Our drone's arms come off for transport. This is the fixed half of the joint, for arms whose rotor turns anticlockwise: two per craft, 100 a year. Lengths run outward from the end of the spar.

- Spar: carbon tube, 35 mm outside, 33 inside. Two 3 mm rivets cross it at −50, 110° to each side of the underside.
- The arm's plug has a 29.9 mm spigot, 20 long, and a 39.8 mm flange that seats at 32. An O-ring on the spigot seals.
- Its 2.5 mm dowel stands 7.5 proud at radius 17.5, 60° anticlockwise from the underside, seen from the arm. Clockwise arms have it on the other side.
- A collar, M42 × 1.5 from 22 to 32, pulls the flange home with 1.9 kN. Its lock screw comes in at 20, down to 36 mm diameter.
- Electrical connector: 16 mm round, with a 3 mm key reaching 9.5 from the axis toward the underside, seated at 6.

Thrust is 50 N, 229 mm beyond the flange. Rain gets on it.

Thrust bends the joint with 50 N × 229 mm = 11.5 N m. The flange seats on a ring of 31 by 39.8 mm, and 1.9 kN on that ring holds it shut up to 15 N m. So the end face is as wide as the thread allows.

Everything but the dowel hole, keyway and rivet holes is round, so I turn it from 6061-T6 and anodise it.

A 32.7 mm shank goes 57 mm into the spar and leaves room for epoxy. Its wall is about 1 mm, since the tube around it shares the load. A 39 mm rim stops against the spar's end and sets the depth.

Behind the thread the diameter drops to 36 mm. The lock screw stands there, and the thread blocks it from coming out with the collar. The bore is 30 mm, with a chamfer that leads the O-ring in.

A 3 mm web holds the connector. The dowel hole is 8 mm deep, and its place refuses a clockwise arm.

The model, in FreeCAD:

```python
"""Arm socket anticlockwise."""

import FreeCAD as App
import Part
from FreeCAD import Vector

COLLAR_D = 48
THREAD_D = 42
THREAD_START = 22
LOCK_L = 6
LOCK_LAND = (COLLAR_D - 2 * LOCK_L, 17)  # where it bears: diameter and start
SOCKET_FACE, SOCKET_BORE, SOCKET_WEB, SOCKET_NECK, SOCKET_RIM, SOCKET_SHANK = 32, 30, (3, 6), 34, (39, 2), 57
SHANK_D, SHANK_BORE = 32.7, 30.6
DOWEL_R = 17.5
DOWEL_D = 2.5
DOWEL_HOLE = 8
DOWEL_TURN = 60  # from the underside, to one side for each hand of rotor, so that no arm goes into the wrong shoulder
CONNECTOR_D = 16
CONNECTOR_KEY = (3, 9.5)
SHOULDER_RIVETS = [(-50, -110), (-50, 110)]
RIVET_HOLE = 3.1
ORIGIN = Vector(0, 0, 0)
Z_AXIS = Vector(0, 0, 1)


def rivet_holes(stations, radius):
    """Holes for rivets in a tube's wall, heads outward, in the frame of an arm joint."""
    holes = []
    for along, turn in stations:
        hole = Part.makeCylinder(RIVET_HOLE / 2, 4, Vector(radius - 3, 0, along), Vector(1, 0, 0))
        hole.rotate(ORIGIN, Z_AXIS, turn)
        holes.append(hole)
    return holes


def turned(*outline):
    """A ring or pin about z, through (diameter, z)."""
    points = [Vector(d / 2, 0, z) for d, z in outline]
    profile = Part.Face(Part.makePolygon(points + points[:1]))
    return profile.revolve(ORIGIN, Z_AXIS, 360)


def drilled(d, deep):
    """A hole from z = 0 down, with the drill's point."""
    return turned((0, 0.01), (d, 0.01), (d, -deep), (0, -deep - 0.3 * d))


def connector_key(start, end):
    wide, reach = CONNECTOR_KEY
    return Part.makeBox(reach, wide, end - start, Vector(0, -wide / 2, start))


hand = 1

socket = turned((SHANK_BORE, -SOCKET_SHANK), (SHANK_D - 0.8, -SOCKET_SHANK), (SHANK_D, 1 - SOCKET_SHANK), (SHANK_D, 0), (SOCKET_RIM[0], 0), SOCKET_RIM, (SOCKET_NECK, SOCKET_RIM[1]),
                (SOCKET_NECK, LOCK_LAND[1]), LOCK_LAND, (LOCK_LAND[0], THREAD_START), (THREAD_D, THREAD_START), (THREAD_D, SOCKET_FACE - 1), (THREAD_D - 2, SOCKET_FACE),
                (SOCKET_BORE + 1, SOCKET_FACE), (SOCKET_BORE, SOCKET_FACE - 1.2),
                (SOCKET_BORE, SOCKET_WEB[1]), (CONNECTOR_D, SOCKET_WEB[1]), (CONNECTOR_D, SOCKET_WEB[0]), (SHANK_BORE, SOCKET_WEB[0]))

dowel_hole = drilled(DOWEL_D + 0.1, DOWEL_HOLE)
dowel_hole.translate(Vector(DOWEL_R, 0, SOCKET_FACE))
dowel_hole.rotate(ORIGIN, Z_AXIS, hand * DOWEL_TURN)

socket = socket.cut([dowel_hole, connector_key(*SOCKET_WEB)])
socket = socket.cut(rivet_holes(SHOULDER_RIVETS, SHANK_D / 2))

result = socket
Part.show(result)
```
